As a spray tank empties at up to 4 litres a minute, air has to follow or the walls will be sucked in. The tank's cap has an 8 mm hole for this, through a roof 2.5 mm thick and 29.4 mm from the cap's middle. Design what goes in it.

It should let air in all the time, hold back most splashes, stay put in flight and pull out for cleaning with a gloved hand. The cap's top is a round recess 88 mm across and 2 mm deep; whatever lies flat on it should not stand above the recess's edge, or it will catch on sleeves. Diluted pesticides and sunlight. Yearly need: 400.

It has to squeeze through a hole and grip behind it, so it is moulded in one piece from soft TPE. Below the roof a barb 9.2 mm across snaps through the 8 mm hole, with a tapered tip to start it.

Air passes a 2 mm hole. At 4 litres a minute it moves at about 21 m/s, which costs less than 1 kPa, little for a tank wall, while so small a hole lets few drops out. The plug is hollow from below, about 4 mm wide, so the barb can fold inward and the fine hole is only 3 mm long.

A strap 6 mm wide leads to a pull ring with a 10 mm eye, 39 mm from the plug. Strap and ring are 2 mm thick and lie inside the recess, level with its edge. Only the plug's 14 mm head stands higher, at 7 mm.

The part in build123d (millimetres):

```python
"""Vent plug. z = 0 lies on the cap; the tether ends in a pull ring."""

import math
from build123d import *

CAP_WALL = 2.5
VENT_AT = (-29, 5)
VENT_D = 8
TETHER_AT = (-10, -29)
BREATHER_D, VENT_BARB = 2, 0.6  # air follows the liquid through the plug
ABOVE = (Align.CENTER, Align.CENTER, Align.MIN)
CUT = Mode.SUBTRACT


def section(points):
    """The half section (radius, height) of a round piece."""
    return Face(Wire.make_polygon([(r, 0, z) for r, z in points]))


length = math.dist(VENT_AT, TETHER_AT)
with BuildPart() as plug:
    with BuildSketch():
        Circle(10.5)
        with Locations((length, 0)):
            Circle(10.5)
            Circle(5, mode=CUT)
        with Locations((length / 2, 0)):
            Rectangle(length - 14, 6)
    extrude(amount=2)
    revolve(section([(0, -6), (VENT_D / 2 - 0.5, -6), (VENT_D / 2 + VENT_BARB, -CAP_WALL - 0.6), (VENT_D / 2 + 0.05, -CAP_WALL), (VENT_D / 2 + 0.05, 0),
                     (7, 0), (7, 6), (6, 7), (0, 7)]), Axis.Z)
    with Locations((0, 0, -6)):
        Cone(2, 1.8, 10, align=ABOVE, mode=CUT)
    Hole(BREATHER_D / 2)

result = plug.part
```
